- Covers the drives on a robot's forearm. Fitters take it off for every wrist repair. x from the elbow axis, z from the table.
- Stands on a rubber strip at z = 493. Outline there: radius 71.5 round the elbow axis, sides straight to x = 75, then arcs of 810 mm inwards to a flat nose at x = 319, with corners of 20.
- M4 threads in the arm's sides at x = 11, 30 and 281, z = 500, on pads 3 mm inside the outline.
- Connector panel on the elbow axis, underside z = 568.5: radius 62, flat side at x = 36. Its hoses stay connected while the cover lifts past it. The user's valve box stands on this panel, on a foot that reaches 76 mm from the axis; it is unplugged and unscrewed first.
- To be covered: a 40 mm square motor at x = 87.7, up to z = 622; a lifting shaft at x = 275 with a 34 mm collar, both rising to about z = 824, and under the collar a 38 mm rubber bumper, rising to z = 808. All three go 11 mm higher in an overrun.
- 800 a year, indoors, knocked by hands.

The shape is a low shell with a chimney over the lifting shaft. Formed from sheet, the chimney would come out thin at its top, and 800 a year can carry one mould. So it is injection-moulded in ABS, which stands up to knocks.

The wall is 3 mm, but 2.7 in the sloping roof and 3.6 in the rise from the step to it. The sides lean 2°, and everything draws upwards. The six screw holes would need slides in the mould, so they are drilled in a jig instead.

Over the elbow the top is a step at z = 568, level with the connector panel. The opening there is over 1 mm wider than the panel all round, and the cover lifts past it once the valve box is off, whose foot overhangs the opening by nearly 13 mm. Ahead of the step the roof rises to z = 648 and falls 6° towards the nose, well clear of the motor.

The hood goes up to z = 860. Its inside ends at 857, 22 mm above the shaft in an overrun. It tapers on the way, and still leaves about 3 mm beside the collar, but only 2.2 mm beside the wider bumper under it, and 1.7 mm there in an overrun.

CAD program (build123d, mm):

```python
"""Outer cover."""

import math
from build123d import *

CUT = Mode.SUBTRACT
CENTRE = [(0, 0)]
CLEAR = {3: 3.4, 4: 4.5, 5: 5.5, 6: 6.6, 8: 9}


def tan(angle):
    return math.tan(math.radians(angle))


def polar(r, angle, centre=(0, 0)):
    return (centre[0] + r * math.cos(math.radians(angle)), centre[1] + r * math.sin(math.radians(angle)))


PANEL_R = 62
PANEL_FLAT = 36
PANEL_PLAY = 1.3
OUTER_R, OUTER_STRAIGHT, OUTER_ARC, NOSE, NOSE_R = 71.5, 75, 810, 319, 20
SEAM_Z = 490
STRIP_T = 3
COVER_WALL, COVER_DRAFT, COVER_EDGE_R, STEP_Z, STEP_X, CROWN, CROWN_FALL = 3, 2, 8, 568, 42, (59, 648), 6
HOOD_FOOT, HOOD_CROWN, HOOD_TOP, HOOD_EDGE_R, HOOD_BLEND = (197, 309, 33, 24), (203, 298, 22, 19), 860, 15, 2
COVER_SCREWS_X, COVER_SCREW_Z = (11, 30, 281), 500


def outline(points, radii=0):
    """A polygon with rounded corners."""
    with BuildSketch() as sketch:
        Polygon(*points, align=None)
        for point, r in zip(points, radii if isinstance(radii, list) else [radii] * len(points)):
            if r:
                fillet(sketch.vertices().sort_by_distance((*point, 0))[0], r)
    return sketch.face()


def rect(x0, x1, y0, y1, r=0):
    return outline([(x0, y0), (x1, y0), (x1, y1), (x0, y1)], r)


def grown(box, by):
    x0, x1, y0, y1, r = box
    return (x0 - by, x1 + by, y0 - by, y1 + by, r + by)


def prism(face, start, end, mode=Mode.ADD, plane=Plane.XY):
    """Extrudes a sketch from start to end along the plane's normal."""
    extrude(plane.offset(start).location * face, end - start, dir=plane.z_dir, mode=mode)


def drafted(face, start, end, draft):
    """A sketch extruded from z = start to end, narrowing by the draft angle."""
    solid = Solid.extrude_taper(face, face.normal_at() * abs(end - start), draft)
    if (solid.center().Z > 0) != (end > start):
        solid = solid.mirror(Plane.XY)
    return solid.moved(Pos(0, 0, start))


def rods(points, d, start, end, mode=Mode.ADD, plane=Plane.XY):
    with Locations(*[plane.location * Pos(x, y, (start + end) / 2) for x, y in points]):
        Cylinder(d / 2, abs(end - start), mode=mode)


def holes(points, d, start, end, plane=Plane.XY):
    rods(points, d, start, end, CUT, plane)


def top_edges(part):
    return part.faces().sort_by(Axis.Z)[-1].outer_wire().edges()


def panel_plan(r, flat, corner=6):
    with BuildSketch() as sketch:
        Circle(r)
        add(rect(flat, r, -r, r), mode=CUT)
        fillet(sketch.vertices().filter_by(lambda v: abs(v.X - flat) < 0.01), corner)
    return sketch.face()


def outer_plan(inset):
    centre = (OUTER_STRAIGHT, OUTER_R - OUTER_ARC)
    turn = math.degrees(math.acos((NOSE - NOSE_R - OUTER_STRAIGHT) / (OUTER_ARC - NOSE_R)))
    corner, r = polar(OUTER_ARC - NOSE_R, turn, centre), OUTER_R - inset
    with BuildSketch() as sketch:
        with BuildLine():
            Line((0, r), (OUTER_STRAIGHT, r))
            CenterArc(centre, OUTER_ARC - inset, turn, 90 - turn)
            CenterArc(corner, NOSE_R - inset, 0, turn)
            mirror(about=Plane.XZ)
            Line((NOSE - inset, corner[1]), (NOSE - inset, -corner[1]))
            CenterArc((0, 0), r, 90, 180)
        make_face()
    return sketch.face()


def cover_screw_places():
    """On the cover's outside, square to it."""
    inset, places = (COVER_SCREW_Z - SEAM_Z - STRIP_T) * tan(COVER_DRAFT), []
    for x in COVER_SCREWS_X:
        swing = math.asin(max(x - OUTER_STRAIGHT, 0) / (OUTER_ARC - inset))
        y = OUTER_R - OUTER_ARC + (OUTER_ARC - inset) * math.cos(swing)
        for side in (1, -1):
            places.append(Plane((x, side * y, COVER_SCREW_Z), z_dir=(math.sin(swing), side * math.cos(swing), tan(COVER_DRAFT))))
    return places


def cover_body(wall=0, below=0):
    """The cover as a solid; with a wall, the room in it, which reaches below the rim."""
    rim, far = SEAM_Z + STRIP_T, NOSE + 20
    crown = (CROWN[0] + wall, CROWN[1] - wall)
    side = [(-90, STEP_Z - wall), (STEP_X + wall, STEP_Z - wall), crown, (far, crown[1] - (far - crown[0]) * tan(CROWN_FALL)), (far, 700), (-90, 700)]
    with BuildPart() as hood:
        sections = [(CROWN[1] - 40, HOOD_FOOT), (HOOD_TOP - wall, HOOD_CROWN)]
        loft([Pos(0, 0, z) * rect(*grown((x0, x1, -half, half, r), -wall)) for z, (x0, x1, half, r) in sections], ruled=True)
        fillet(top_edges(hood), HOOD_EDGE_R - wall)
    with BuildPart() as part:
        add(drafted(outer_plan(wall - below * tan(COVER_DRAFT)), rim - below, CROWN[1] + 10, COVER_DRAFT))
        prism(outline(side, [0, 4 + wall, 20 - wall, 0, 0, 0]), -100, 100, CUT, Plane.XZ)
        upper = [e for e in part.edges() if e.bounding_box().min.Z > STEP_Z - 10]
        fillet([e for e in upper if abs(e.position_at(0.5).Y) > 1 or not -50 < e.position_at(0.5).X < 300], COVER_EDGE_R - wall)
        add(hood.part)
        fillet([e for e in part.edges(Select.NEW) if e.is_interior], HOOD_BLEND + wall)
    return part.part


def cover_opening():
    """Wider than the user panel, so that the cover lifts off with the harness in place."""
    return drafted(panel_plan(PANEL_R + PANEL_PLAY, PANEL_FLAT + PANEL_PLAY, 6 + PANEL_PLAY), STEP_Z + 1, STEP_Z - COVER_WALL - 2, 3)


with BuildPart() as part:
    add(cover_body())
    add([cover_body(COVER_WALL, 1), cover_opening()], mode=CUT)
    for plane in cover_screw_places():
        holes(CENTRE, CLEAR[4], 1, -COVER_WALL - 1, plane)

result = part.part
```
